People near the rover at dusk should see from its left side which way it drives. We want a marking on the left wall that shows up in torchlight and uses no power.

The wall is flat, powder-coated aluminium. With x rearward from mid-wheelbase and z up from the floor, the free field runs from x −20 to 145 and z 78 to 170. A switch sits just below this field and the roof's edge just above it. Higher up, the solar panel reaches 100 mm out from the wall, from x −32 to 168, with its underside at z 193. Ahead of the panel the roof slopes down to the front, with 136 mm of flat, coated sheet free. The floor is 331 mm above the ground. The rover drives towards −x.

The marking must survive showers, sun and being wiped with a cloth, and nothing may stand out from the wall to catch grass. We make ten rovers a year.

Torchlight has to come back to whoever holds the torch, which prismatic film does without wiring. I use self-adhesive PET film, 0.3 mm thick, so there is no edge to catch grass. It is cut to outline and stuck straight on the coated wall.

The shape must read as a direction at a glance. It is a broad arrow, 121 mm long and 52 mm high, which fits the free field with room to place it by hand. The front tapers over 37 mm. It ends in a blunt nose 10 mm high. The tail has a V notch 33 mm deep, so that the two ends can't be confused even when the outline is blurred. About 47 cm² of film remains to reflect.

The nose goes at x −3 and the centre line at z 110, so the film lies between z 84 and 136. There the panel gets in the way. Eyes 1.6 m above the ground are 1269 mm above the floor. They see the whole arrow only from (1269 − 136) × 100 / (193 − 136) = 1988 mm, about 2 m from the wall, and none of it within (1269 − 84) × 100 / (193 − 84) = 1087 mm, about 1.1 m. So an arrow on the wall alone would fail people who stand close to the rover. Each rover therefore takes two of this part. The second is stuck on the left of the roof's slope ahead of the panel, where nothing hangs over it, and points forwards. It goes midway between the panel and the front bend, which leaves (136 − 121) / 2 = 7.5 mm at each end, with its centre line 40 mm in from the roof's left edge. The outline is the same on both sides of its centre line, so one cut serves both places.

The model, in FreeCAD:

```python
"""Arrow reflector. x runs rearward from the nose, y up from the centre line and z out from the wall.

The origin goes on the wall at x -3, z 110 of the brief. Each rover takes a second copy, on the left of the roof's slope:
nose forward, midway between the panel and the front bend, centre line 40 mm in from the roof's left edge."""

import FreeCAD as App
import Part
from FreeCAD import Vector

ARROW_L = 121
ARROW_W = 52
ARROW_T = 0.3

half = ARROW_W / 2
points = [(0, -5), (37, -half), (ARROW_L, -half), (ARROW_L - 33, 0), (ARROW_L, half), (37, half), (0, 5)]
outline = Part.makePolygon([Vector(x, y, 0) for x, y in points + points[:1]])
arrow = Part.Face(outline).extrude(Vector(0, 0, ARROW_T))

result = arrow
Part.show(result)
```
